Seven cables and an air tube climb the middle of a robot's pedestal as a loose coil. It winds tighter and looser as the robot turns, and it must never touch the drive beside it. Design the fixed barrier round the coil. Heights are from the ledge it stands on.

- Foot: a recess 50.3 mm in diameter and 5 mm deep, in a fixed plate. A cable grip's flange, 42 mm in diameter and 1.5 mm high, lies on the same ledge, inside the barrier.
- Coil: reaches 22.2 mm from the axis at its loosest, between heights 21 and 149.
- Gearbox: its nearest side is 26.9 mm from the axis.
- Above: screw heads on the turning gear pass at height 165.
- Load: only the light rubbing of the lines. Indoors, dry.
- 200 a year.

The barrier carries no load, so a length of bought PVC pipe will do, and sawing it square is the only work. Pipe of 50 mm outside diameter drops into the 50.3 mm recess with room for glue.

A 2 mm wall leaves a 46 mm bore. That gives the coil 0.8 mm at its loosest and passes over the 42 mm flange. Outside, 1.9 mm remains to the gearbox.

I cut it 163 mm long. It covers the whole coil and ends 2 mm under the turning screw heads. There are no holes or slots, so the lines have no edge to catch on along the way.

The part in CadQuery (millimetres):

```python
"""Coil tube. Keeps the coil from the drive beside it."""

import cadquery as cq

BASE_T = 10
FLOOR_Z = 304
SLEW_WIDTH = 15
HUB_FLANGE_T = 4
DECK_T = 12
DECK_SEAT = 2
SLEW_Z = FLOOR_Z - HUB_FLANGE_T - SLEW_WIDTH
DECK_Z = SLEW_Z + DECK_SEAT - DECK_T
GEAR_W = 14
GEAR_GAP = 12
GEAR_Z = DECK_Z - GEAR_GAP - GEAR_W
INSERT_H = 10
COIL_TUBE_D = 50
COIL_TUBE_WALL = 2
COIL_TUBE_TOP = GEAR_Z - 6
FORE_Y = 30
CROSS_SPACER_L = 2 * FORE_Y  # two of these are the posts that carry the fixed plate
HARNESS_Z = BASE_T + CROSS_SPACER_L
COIL_TUBE_L = COIL_TUBE_TOP - HARNESS_Z - INSERT_H

result = (
    cq.Workplane("XY")
    .circle(COIL_TUBE_D / 2)
    .circle(COIL_TUBE_D / 2 - COIL_TUBE_WALL)
    .extrude(COIL_TUBE_L)
)
```
